- Job: filter chamber and frame of a pool robot, open below; 5,000 a year.
- Datum: middle of the robot on the floor; x sideways, y along travel, z up.
- Rollers: 102 across, axes at y ±175, z 51. Tracks start at x ±175.5.
- Shell: underside 197 to 200 in radius about y 0, z 10; 3 mm sponge seal between. Screws at (±150, ±76), z 168.
- Motor box: ears at (±150, ±42), z 145, spigots 7.5 across at the tip, 1.4 long.
- Side plates: seats at x ±175; screws at y ±92, z 62; M5 bolts at y ±55, z 91.3. Drive shafts, 20 across, at z 96.
- Side covers: seven screws a side, seats at x ±181.
- Centre brackets: y ±118, screws at z 54 and 79.
- Bottom lid: lip 331 x 233 to z 31 under 1 mm cloth; latch tongues 14 x 3.5, underside z 13.5.
- Loads: 250 N lift; 100 N on the lid.
- Must drain when lifted. Chlorinated water, 35 °C.

The chamber must pass between the rollers and still reach out to the shell. It is therefore 236 mm long up to z 88 and widens above that to 295 mm. It is moulded in PBT-GF30, which does not swell, because box, axles and tracks take their positions from it.

The wall is 4.2 mm at the waist and thins towards both ends, so two cores can meet there and draw apart. The rim follows the shell 2.1 mm below it, which squeezes the 3 mm seal by 0.9 mm.

Eight hollow towers carry box and shell, with walls of about 3 mm to avoid sink marks. Shallow sockets in four of them locate the box.

A skirt stands 5 mm out round the lid's lip, and its roof pinches the cloth. Below it, a stirrup on each side takes a latch. The pocket for the cloth leaves its bar 4.5 mm high and 2.9 mm thick. With 50 N in the middle of the 27 mm window, and the bar's ends taken as free, the stress is 35 MPa, about a quarter of what PBT-GF30 bears.

Four 18 mm holes, closed by flaps in use, let the water out.

CAD program (CadQuery, mm):

```python
"""Chassis. The filter chamber, open below; its rim follows the shell, and carries the seal that closes the pump's suction side."""

import math
import cadquery as cq

WALL = 3
DRAFT = 1
LEAST_DRAFT = 0.6
LAND = 7.5  # the part of a moulded bore that has no draft
UP, DOWN, IN = (0, 0, 1), (0, 0, -1), (-1, 0, 0)
SIGNS = (1, -1)
PILOT = {2.2: 1.7, 2.9: 2.3, 3.5: 2.8, 4.2: 3.3}  # holes for thread-forming screws
CLEAR = {2.2: 2.5, 2.9: 3.3, 3.5: 4, 4: 4.5, 4.2: 4.7, 5: 5.5, 6: 6.6}
ARCH_Z, ARCH_R, ARCH_CROWN = 10, 200, 3
SEAM_X = 171
SHELL_POST, SHELL_POST_Z = (150, 76), 168
RIM_SCREW_R, RIM_SCREW_ANGLES = 192, (-47, -23.6, 0, 23.6, 47)
FIELD_SCREW = (58.5, 140)
COVER_SEAT_X = 181
DRIVE_Z = 96
GUIDE = (55, 91.3)
PLATE_POST = (92, 62)
PLATE_SEAT_X = 175
PLATE_BOSS_D = 10
BRACKET_SCREW_Z = (54, 79)
CHASSIS_X, EAVES_X, CHASSIS_WALL = 167, 169.6, 4.2  # half width up to the waist, and under the shell
CHASSIS_LEVELS = [(20, 118, 25), (88, 118, 25), (132, 147.6, 6), (215, 147.6, 6)]  # z, half length, corner radius
(FLOOR_Z, WAIST_Y, FLOOR_CORNER), WAIST_Z = CHASSIS_LEVELS[0], CHASSIS_LEVELS[1][0]
SKIRT, SKIRT_Z = 5, (33.5, 37)  # stands out round the bag's hem
SHELL_SEAL, SHELL_SEAL_SQUEEZE = (3, 3), 0.9
BOX_POST, BOX_POST_Z, BOX_SPIGOT, TOWER, TOWER_TOP = (150, 42), 145, (7.5, 1.5), 18, 4.2
DRAIN, DRAIN_D, DRAIN_PEG = (54, 52), 18, (8, 68)
DRAIN_STEM = 4
KEEPER_WINDOW, KEEPER_POST, KEEPER_Z = (-8, 19), 6, 9
COUPLER_D = 20
LID_Z = 17
LIP_TOP = 31
LATCH_THICK = 3.5
BAG_THICK = 1
BAG_FOOT = LIP_TOP + BAG_THICK
HEM_PINCH = 0.15


def tan(degrees):
    return math.tan(math.radians(degrees))


def polar(radius, degrees):
    return radius * math.cos(math.radians(degrees)), radius * math.sin(math.radians(degrees))


def corners(x, y):
    return [(sx * x, sy * y) for sx in SIGNS for sy in SIGNS]


def group(shapes):
    """A workplane that holds all these shapes."""
    return cq.Workplane().newObject(shapes)


def peg(origin, way, d, length, draft=0):
    """A round boss or hole, d across at its origin, that narrows along way by its draft."""
    origin, way = cq.Vector(origin), cq.Vector(way)
    if draft:
        return cq.Solid.makeCone(d / 2, d / 2 - length * tan(draft), length, origin, way)
    return cq.Solid.makeCylinder(d / 2, length, origin, way)


def pilot(origin, way, screw, depth):
    """The cored hole for a thread-forming screw, at its size halfway down."""
    return peg(origin, way, PILOT[screw] + depth * tan(LEAST_DRAFT), depth, LEAST_DRAFT)


def seat(origin, way, d, depth):
    """A cored seat: a flared mouth, then a parallel land at the bottom."""
    flare = depth - LAND
    bore = turned([(0, 0), (d / 2 + 0.3, 0), (d / 2, flare), (d / 2, depth), (0, depth)])
    return bore.moved(cq.Plane(origin, normal=way).location)


def turned(profile):
    """A (radius, z) profile revolved about z."""
    return cq.Workplane("XZ").polyline(profile).close().revolve(360, (0, 0), (0, 1)).val()


def rounded(z, half_x, half_y, radius, x=0, y=0):
    points = [(x - half_x, y - half_y, z), (x + half_x, y - half_y, z), (x + half_x, y + half_y, z), (x - half_x, y + half_y, z)]
    wire = cq.Wire.makePolygon([cq.Vector(p) for p in points], close=True)
    return wire.fillet2D(radius, wire.Vertices()) if radius else wire


def drafted(z0, z1, half_x, half_y, radius=0, draft=DRAFT, x=0, y=0):
    """A block with round corners, of these half sizes at z0, that narrows toward z1 by its draft."""
    less = abs(z1 - z0) * tan(draft)
    return cq.Solid.makeLoft([rounded(z0, half_x, half_y, radius, x, y), rounded(z1, half_x - less, half_y - less, radius and radius - less, x, y)], True)


def spun(shape, count, start=0):
    return [shape.rotate((0, 0, 0), (0, 0, 1), start + 360 * k / count) for k in range(count)]


def barrel(radius, crown, half):
    """The upper half of a barrel about the arch's axis: radius at x = half, and crown more in the middle."""
    end = 260
    low = radius + crown - crown * (end / half) ** 2
    return (
        cq.Workplane("XY", origin=(0, 0, ARCH_Z))
        .moveTo(-end, 0)
        .lineTo(-end, low)
        .threePointArc((0, radius + crown), (end, low))
        .lineTo(end, 0)
        .close()
        .revolve(180, (0, 0), (1, 0))
    )


def arch_form(grow):
    return barrel(ARCH_R + grow, ARCH_CROWN, SEAM_X)


RIM_SCREWS = [(polar(RIM_SCREW_R, a)[1], ARCH_Z + polar(RIM_SCREW_R, a)[0]) for a in RIM_SCREW_ANGLES]
COVER_SCREWS = RIM_SCREWS + [(s * FIELD_SCREW[0], FIELD_SCREW[1]) for s in SIGNS]
PLATE_POSTS, GUIDE_BOLTS = [[(s * y, z) for s in SIGNS] for y, z in (PLATE_POST, GUIDE)]


def chassis_form(less, draft=0):
    """The chassis' outside, less a wall that thins away from the waist by its draft."""
    wires = []
    for z, half, radius in CHASSIS_LEVELS:
        wall = less - abs(z - WAIST_Z) * tan(draft)
        wires.append(rounded(z, (EAVES_X if z > WAIST_Z else CHASSIS_X) - wall, half - wall, radius - wall))
    return cq.Solid.makeLoft(wires, True)


TOWERS = [(*p, BOX_POST_Z) for p in corners(*BOX_POST)] + [(*p, SHELL_POST_Z) for p in corners(*SHELL_POST)]


def tower_room(x, y, top, grow=0):
    return drafted(WAIST_Z - 1, top - TOWER_TOP + grow, TOWER / 2 - WALL + grow, TOWER / 2 - WALL + grow, 2, LEAST_DRAFT, x, y)


def tower_vent(x, y, top):
    """A notch that lets the air out of a tower."""
    return drafted(top - TOWER_TOP - 2, top + 1, 1.5, 3, 0, -DRAFT, x, y + TOWER / 2 - 1.3)


def hem_room():
    """The pocket in the skirt; its roof pinches the bag's hem on the lid's lip."""
    out = SKIRT - WALL + 0.2
    return drafted(KEEPER_Z - 5, BAG_FOOT - HEM_PINCH, CHASSIS_X + out, WAIST_Y + out, FLOOR_CORNER + out, LEAST_DRAFT)


def keeper():
    """A stirrup under the skirt, whose window takes a latch's tongue."""
    middle = sum(KEEPER_WINDOW) / 2
    width = KEEPER_WINDOW[1] - KEEPER_WINDOW[0]
    window = (
        cq.Workplane("YZ", origin=(CHASSIS_X, middle, LID_Z - LATCH_THICK + (LATCH_THICK + 1) / 2))
        .rect(width, LATCH_THICK + 1)
        .extrude(SKIRT)
        .edges("|X")
        .fillet(0.8)
    )
    stirrup = (
        cq.Workplane("YZ", origin=(CHASSIS_X, middle, (KEEPER_Z + FLOOR_Z) / 2))
        .rect(width + 2 * KEEPER_POST, FLOOR_Z - KEEPER_Z)
        .extrude(SKIRT)
        .edges("|X")
        .edges("<Z")
        .fillet(4)
        .cut(window)
    )
    return stirrup.val()


chassis = cq.Workplane(obj=chassis_form(0)).intersect(arch_form(SHELL_SEAL_SQUEEZE - SHELL_SEAL[1] - WALL))

# The skirt with the latches' keepers, and bosses for the cover, the side plate and the eccentrics
skirt = cq.Solid.makeLoft([rounded(z, CHASSIS_X + out, WAIST_Y + out, FLOOR_CORNER + out) for z, out in ((FLOOR_Z, SKIRT), (SKIRT_Z[0], SKIRT), (SKIRT_Z[1], -0.2))], True)
outside = [keeper()] + [peg((COVER_SEAT_X, *p), IN, 7, COVER_SEAT_X - EAVES_X + 1, -LEAST_DRAFT) for p in COVER_SCREWS]
outside += [peg((PLATE_SEAT_X, *p), IN, d, 9, -DRAFT) for places, d in ((PLATE_POSTS, PLATE_BOSS_D), (GUIDE_BOLTS, 13)) for p in places]
chassis = chassis.union(skirt).union(group([copy for piece in outside for copy in spun(piece, 2)]))
chassis = chassis.cut(group([chassis_form(CHASSIS_WALL, LEAST_DRAFT), hem_room()]))

# Hollow towers under the motor box and the shell; the box's spigots are located in theirs
towers = [drafted(WAIST_Z, z, TOWER / 2, TOWER / 2, 4, LEAST_DRAFT, x, y) for x, y, z in TOWERS]
ribs = [drafted(WAIST_Z, z - 1, 6, 2.1, 0, LEAST_DRAFT, x + math.copysign(TOWER / 2 + 3.5, x), y).intersect(chassis_form(1)) for x, y, z in TOWERS]
chassis = chassis.union(group(towers)).union(group(ribs))
chassis = chassis.cut(group([tower_room(*p) for p in TOWERS] + [tower_vent(*p) for p in TOWERS] + [peg(p, DOWN, CLEAR[4.2], 5) for p in TOWERS]))
chassis = chassis.cut(group([peg((*p, BOX_POST_Z - BOX_SPIGOT[1]), UP, BOX_SPIGOT[0] + 0.1, BOX_SPIGOT[1], -5) for p in corners(*BOX_POST)]))

holes = [pilot((COVER_SEAT_X, *p), IN, 3.5, 12) for p in COVER_SCREWS]
holes += [pilot((PLATE_SEAT_X, *p), IN, 4.2, 13) for p in PLATE_POSTS]
holes += [seat((PLATE_SEAT_X, *p), IN, 6, 8.1) for p in GUIDE_BOLTS]
holes += [peg((CHASSIS_X + 1, s * DRAIN[0], DRAIN[1]), IN, DRAIN_D + 0.3, 7, 1.5) for s in SIGNS]
holes += [peg((CHASSIS_X + 1, s * DRAIN[0] + t * DRAIN_PEG[0], DRAIN_PEG[1]), IN, DRAIN_STEM + 0.2, 7, DRAFT) for s in SIGNS for t in SIGNS]
holes += [peg((EAVES_X, 0, DRIVE_Z), IN, COUPLER_D + 1, 8, LEAST_DRAFT)]
holes += [peg((0, WAIST_Y + 1, z), (0, -1, 0), CLEAR[3.5], 7) for z in BRACKET_SCREW_Z]
chassis = chassis.cut(group([copy for hole in holes for copy in spun(hole, 2)]))

result = chassis
```
